Disc springs load the overload clutch of a chain hoist. This part passes their force to a friction lining and turns with the clutch hub.
- Lining: a ring 48 mm outside and 24.4 mm inside, lying against one face.
- Springs: the 40 mm outer edge of the first one bears on the other face, with 2.1 kN.
- Hub: a 20 mm sleeve with two flats, 18 mm apart. It drives this part, which has to follow the lining along the sleeve through 1.5 mm of wear.
- The clutch slips at 9.4 N m, shared by two linings.
- A toothed shaft runs alongside, 28.4 mm from the clutch's axis at its nearest.
- Semi-fluid grease all round.
- 5,000 hoists a year, one in each.

A flat disc does the whole job. It is 48 mm across, to back the lining right to its edge, and passes the toothed shaft with 4.4 mm to spare. The spring's 40 mm edge presses near the middle of the lining's width, so the disc is bent little. It is 3.8 mm thick.

The hole copies the sleeve and its flats with 0.125 mm of play a side, so the plate can slide after the lining as it wears. Half the slip torque, 4.7 N m, passes through the flats. They are under 9 mm long and bear mostly near their ends, so I harden the plate. That also helps it resist the spring's edge. The corners of the hole have a 2 mm radius.

Outline and hole are the same through the full thickness, so one stroke of a compound die cuts both, and 5,000 a year pays for it. C45 blanks well and then hardens. Both faces are ground afterwards, to press the lining evenly.

The model, in OpenSCAD:

```openscad
// Pressure plate.

$fn = 96;

CLUTCH_D = 48;
CLUTCH_SLEEVE = 20;
CLUTCH_FLATS = 18;
CLUTCH_PLATE = 3.8;
eps = 0.01;

module hole() {
    offset(r = 2) offset(delta = -2)
        intersection() {
            circle(r = CLUTCH_SLEEVE / 2 + 0.125);
            square([CLUTCH_D, CLUTCH_FLATS + 0.25], center = true);
        }
}

module plate() {
    difference() {
        cylinder(r = CLUTCH_D / 2, h = CLUTCH_PLATE);
        translate([0, 0, -eps])
            linear_extrude(CLUTCH_PLATE + 2 * eps)
                hole();
    }
}

plate();
```
